Under each rotor pod of a toy drone a light shines down so that the pilot can see the corners; this is its lens, 400,000 a year. Measure x outward from the arm's hinge, y across and z from the ground. The lens goes in from above, through a round hole on a vertical axis at x = 56.5, about 13.1 mm wide at its seat at z = 19.5 and slightly wider below.

The pod's underside slopes there: on the centreline it passes x = 49.6 at z = 6, 56.8 at z = 13 and 64.8 at z = 19. The lens should close the hole and stand about 1 mm proud at the outer end. Above it lies a lamp board, 16 x 6 x 0.8 mm, long side across, with 1.6 mm holes at y = ±6.3 and its lamps facing down. The light should look even, not like two dots. It bears no load but gets knocked in crashes.

Two small lamps show as two dots through a plain window, so the outer face carries 27 shallow beads, each a 1.4 mm radius standing 0.25 mm proud, which scatter the light. Alone they would fall short: each is only 1.6 mm across and they lie about 2.1 mm apart, so about half of the window under the cup lies between them, and the lamps would still show through it as dots. So the mould is left matt from spark erosion where it forms the outer face, beads and all, and the cup's floor: VDI 3400 Ref 30, about 3.2 µm Ra. That frosts the whole window on both sides and leaves no clear spot to see a lamp through. It costs a little light. The side walls stay smooth, so that the lens leaves the mould easily. Beads at 1.2 mm pitch would close the gaps too, but take about 90 hollows in the mould instead of 27. The face follows the pod's slope, lies 1.1 mm outside it and leans 3°, so that it stands 1 mm proud at the outer end and runs out into the pod toward the inner side.

A flange 14.4 mm across and 1.1 thick rests on the seat and stops the lens from falling through; glue holds it. A bar across the flange, 16 mm long, supports the board at both ends, and two 1.5 mm pegs locate it. Inside, the lens is hollowed by a 10.8 mm cup. That gives the lamps room, saves mass and avoids a thick lump that would sink as it cools.

PC is clear and survives knocks. The mould parts at the flange, with the tapered body on one side and cup and pegs on the other.

CAD program (CadQuery, mm):

```python
"""Pod lens."""

import math
import cadquery as cq

WALL = 0.9
DRAFT = 1
SEAM = 29                      # the pod's upper and lower halves part at this height
BOWL = [(SEAM, 69.3), (25, 68.8), (22, 67.4), (19, 64.8), (16, 61), (13, 56.8), (10, 53.2), (6, 49.6), (2.5, 47.2)]  # the pod's underside: height, reach along x (u in this program; v is y)
CREASE_U, CREASE_V = 39.3, 6.9                                    # where the bowl runs into the drone's foot, which stands nearer the hinge
LENS_U, LENS_D, LENS_SEAT, LENS_PROUD, LENS_LEAN = 56.5, 13, 19.5, 1.1, 3
BEAD_R, BEAD_HIGH, BEAD_PITCH = 1.4, 0.25, 2.1                    # the lens's beaded face
LAMP_T = 0.8
LAMP_PEG_X = 6.3
LAMP_PEG_D = 1.6


def sin(degrees):
    return math.sin(math.radians(degrees))


def cos(degrees):
    return math.cos(math.radians(degrees))


def pin(x, y, z0, z1, d, draft=DRAFT):
    """A round body, d across at z0, narrowing down toward z1."""
    high = z0 - z1
    return cq.Workplane(obj=cq.Solid.makeCone(d / 2 - high * sin(draft), d / 2, high, cq.Vector(x, y, z1)))


def bowl(sunk=0):
    """Circles that all pass through the crease at the foot, each reaching less far out than the one above."""
    rings = []
    for i, (z, reach) in enumerate(BOWL):
        (z0, e0), (z1, e1) = BOWL[max(i - 1, 0)], BOWL[min(i + 1, len(BOWL) - 1)]
        v = CREASE_V - (SEAM - z) * sin(2)
        centre = (reach ** 2 - CREASE_U ** 2 - v ** 2) / (2 * (reach - CREASE_U))
        slope = math.hypot(1, (e0 - e1) / (z0 - z1)) - 1
        middle = cq.Vector(centre - sunk * slope / 2, 0, z + sunk * (i == len(BOWL) - 1))
        up = cq.Vector(0, 0, 1)
        ring = cq.Wire.makeCircle(reach - centre - sunk * (1 + slope / 2), middle, up)
        rings.append(ring.rotate(middle, middle + up, 180))
    return cq.Workplane(obj=cq.Solid.makeLoft(rings))


def lens_face(sunk=0):
    """The bowl's shape, standing proud of it at the outer end and running out into it toward the foot."""
    hinge = LENS_U + LENS_D / 2
    return bowl(sunk - LENS_PROUD).rotate((hinge, 0, LENS_SEAT), (hinge, 1, LENS_SEAT), LENS_LEAN)


def lens_cup():
    return pin(LENS_U, 0, LENS_SEAT + 1.1, 2, LENS_D - 2.2).intersect(lens_face(WALL).translate((0, 0, 0.3)))


def lens_beads(face):
    """They scatter the light; the mould's matt surface frosts the face, between them too."""
    spots = [((i + j % 2 / 2) * BEAD_PITCH * 0.8, j * BEAD_PITCH * cos(30)) for i in range(-4, 4) for j in range(-2, 3)]
    skin = face.faces("not %PLANE").val()
    beads = []
    for u, v in spots:
        if math.hypot(u, v) < LENS_D / 2 - 1.5:
            line = cq.Edge.makeLine(cq.Vector(LENS_U + u, v, 0), cq.Vector(LENS_U + u, v, LENS_SEAT))
            point = min((p.Center() for p in line.intersect(face.val()).Vertices()), key=lambda p: p.z)
            centre = point - skin.normalAt(point) * (BEAD_R - BEAD_HIGH)
            beads.append(cq.Workplane("XZ", origin=centre.toTuple()).sphere(BEAD_R).val())
    return beads


def make_pod_lens():
    top = LENS_SEAT + 1.1
    face = lens_face()
    beaded = cq.Workplane(obj=face.val().fuse(*lens_beads(face)))
    seat = cq.Workplane("XY", origin=(LENS_U, 0, LENS_SEAT))
    flange = seat.circle((LENS_D + 1.4) / 2).extrude(top - LENS_SEAT)
    ears = seat.box(5, 16, top - LENS_SEAT, centered=(True, True, False)).edges("|Z").fillet(1)
    pegs = (
        cq.Workplane("XY", origin=(LENS_U, 0, top))
        .pushPoints([(0, LAMP_PEG_X), (0, -LAMP_PEG_X)])
        .circle((LAMP_PEG_D - 0.1) / 2)
        .extrude(LAMP_T + 0.8)
        .faces(">Z")
        .chamfer(0.25)
    )
    return (
        pin(LENS_U, 0, LENS_SEAT, 2, LENS_D, 0.55)
        .intersect(beaded)
        .union(flange)
        .union(ears)
        .cut(lens_cup())
        .union(pegs)
    )


result = make_pod_lens()
```
